Design the lever that clamps a pipe cap onto its adapter. Take the pivot as datum, x outward, z toward the cap's closed end.

It turns on a 7.95 mm pin in a 13 mm gap. Shut, a cam on it bears in the adapter's groove, an arc of 11.3 mm radius centred at (-0.05, -0.55), and carries 3.9 kN at 46° to the x axis. Swung 100° outward, it must clear the adapter's side at x = -6.25.

The cap has two stop faces: one 9.6 mm from the pivot that meets a flat facing 130° when shut, and one that meets a flat 7.3 mm from the pivot, facing -28° on the shut lever, when open. Its wall reaches x = 0.25 up to z = 31.

A 1.5 mm wire at (8.8, -1) must block opening after about 3°. The tip holds a coiled ring, 7.4 mm over its turns. Hands push and pull with 150 N. Outdoors, washed down; 10,000 a year.

The lobe has a radius of 8 mm, smaller than the groove's 11.3 mm so that it beds on the flank, and its centre lies 3 mm from the pivot. On the opposite side the hub is cut to a flat 5.8 mm from the pivot. Swung open, this flat faces the adapter and clears it by 0.45 mm. It leaves 1.8 mm of metal beside the hole, on the side away from the cam's load.

A neck cranks the handle outward past the cap's wall. It is about 10 mm deep and 12 mm wide, so 150 N applied 46 mm above it gives about 35 MPa.

A shoulder on the hub comes down on the wire after 3°. The hub's edges stay square, to bear close to the wire's supports; the other outside edges are rounded for the hand.

The eye, 8.6 by 8 mm, passes the whole coil but leaves under 2 mm of metal beside it, so early castings need a look there.

Investment casting in 304 gives this outline directly. The hole is reamed and the lobe milled in one set-up, since their distance sets the clamping.

CAD program (CadQuery, mm):

```python
"""Cam arm."""

from math import cos, hypot, radians, sin
import cadquery as cq

SEAT_Z = 50.5  # so deep that the adapter's groove ends up just short of the pivots
GASKET_T = 6.35
SQUEEZE = 0.8  # of the gasket, with the arms closed
ADAPTER_ROOT_D = 81.3
ADAPTER_R = 11.3
ADAPTER_NOSE = 22
EAR_GAP = 13
PIN_X = 52
PIN_Z = 23.5
PIN_HOLE = 8
CLIP_X, CLIP_Z, CLIP_HOLE = 60.3, 22.5, 2.5
CLIP_WIRE = 1.5
LEG_X = CLIP_X + (CLIP_HOLE - CLIP_WIRE) / 2  # the spring draws the leg to the outer side of its holes
ARM_T = EAR_GAP - 1
ARM_ROUND = 1.2
SWING, LOCK_PLAY = 100, 3  # degrees from closed to the cap's open stop, and to the clip; a pull adds about 4, as the clip's leg sinks in its holes
BACK_X, BACK, BACK_SLOPE, BACK_R = 16.2, 7.3, 28, 28  # the back: upright, then sloping BACK from the pivot
HANDLE = [((BACK_X, 49), 15), ((22.4, 66.5), 5.2), ((13.5, 70.5), 5.2), ((7, 60.5), 15)]  # corners and their radii
NECK, NECK_SLOPE, NECK_R = (5.3, 17), 40, 5
EYE_X, EYE_Z, EYE_W, EYE_H = 13.1, 57.5, 8.6, 8  # three turns of the ring pass at any lean
EYE_TOP_R, EYE_FOOT_R = 2.5, 4
LOBE_R, FLANK = 8, 46  # lobe, and the angle at which it bears in the adapter's groove
HUB_R, HEEL_R, THROAT_R = 11.5, 5, 5  # the hub keeps square edges, so that it bears on the clip next to the ears
SHOULDER_X, SHOULDER_R = 10.2, 0.8  # shoulder that the clip catches


def polar(r, angle):
    return cq.Vector(r * cos(radians(angle)), r * sin(radians(angle)))


GROOVE_AT = cq.Vector(ADAPTER_ROOT_D / 2 + ADAPTER_R - PIN_X, SEAT_Z - GASKET_T + SQUEEZE - ADAPTER_NOSE - PIN_Z)
LOBE_AT = GROOVE_AT + polar(ADAPTER_R - LOBE_R, 180 - FLANK)
LOW_WAY = SWING - 180
LOW_SIDE = LOBE_R + LOBE_AT.dot(polar(1, LOW_WAY))
SHOULDER_Z = cq.Vector(LEG_X - PIN_X, CLIP_Z - PIN_Z).dot(polar(1, 90 - LOCK_PLAY)) + CLIP_WIRE / 2
NECK_SIDE = cq.Vector(NECK).dot(polar(1, 90 + NECK_SLOPE))


def round_corners(sketch, corners):
    """Rounds the corners of a sketch, each given as (point, radius)."""
    for point, radius in corners:
        nearest = cq.selectors.NearestToPointSelector(cq.Vector(point).toTuple())
        sketch.reset().vertices(nearest).fillet(radius).reset()


def meet(a, angle_a, b, angle_b):
    """The corner of two flats that lie a and b from the origin and face those angles."""
    return (polar(b, angle_a + 90) - polar(a, angle_b + 90)) * (1 / sin(radians(angle_b - angle_a)))


def arm_outline():
    """The arm from the side: flat, heel, shoulder, back, handle, neck and lobe."""
    back = (BACK, -BACK_SLOPE)
    corners = [(meet(LOW_SIDE, LOW_WAY, LOW_SIDE, 0), HEEL_R), ((LOW_SIDE, SHOULDER_Z), SHOULDER_R), ((SHOULDER_X, SHOULDER_Z), SHOULDER_R),
               (meet(SHOULDER_X, 0, *back), 2 * SHOULDER_R), (meet(*back, BACK_X, 0), BACK_R), *HANDLE, (NECK, NECK_R)]
    throat = meet(NECK_SIDE, 90 + NECK_SLOPE, LOBE_AT.y + LOBE_R - 0.5, 90)
    start = LOBE_AT + polar(LOBE_R, LOW_WAY)
    points = [start, *[p for p, _ in corners], throat, start]
    side = (
        cq.Sketch()
        .polygon([cq.Vector(p).toTuple() for p in points])
        .push([(LOBE_AT.x, LOBE_AT.y)])
        .circle(LOBE_R)
        .reset()
        .clean()
    )
    round_corners(side, [*corners, (throat, THROAT_R)])
    return side


outline = arm_outline()
blank = cq.Workplane("XZ", origin=(0, ARM_T / 2, 0)).placeSketch(outline).extrude(ARM_T)
hub = cq.Workplane("XZ", origin=(0, ARM_T / 2, 0)).circle(HUB_R).extrude(ARM_T)

holes = (
    cq.Sketch()
    .push([(EYE_X, EYE_Z)])
    .rect(EYE_W, EYE_H)
    .reset()
    .vertices("<Y")
    .fillet(EYE_FOOT_R)
    .reset()
    .vertices(">Y")
    .fillet(EYE_TOP_R)
    .reset()
    .circle(PIN_HOLE / 2)
)

arm = (
    blank.cut(hub)
    .faces("|Y")
    .edges()
    .filter(lambda e: hypot(e.Center().x, e.Center().z) > HUB_R + 0.1)
    .fillet(ARM_ROUND)
    .union(blank.intersect(hub))
    .cut(cq.Workplane("XZ", origin=(0, ARM_T, 0)).placeSketch(holes).extrude(2 * ARM_T))
)

result = arm
```
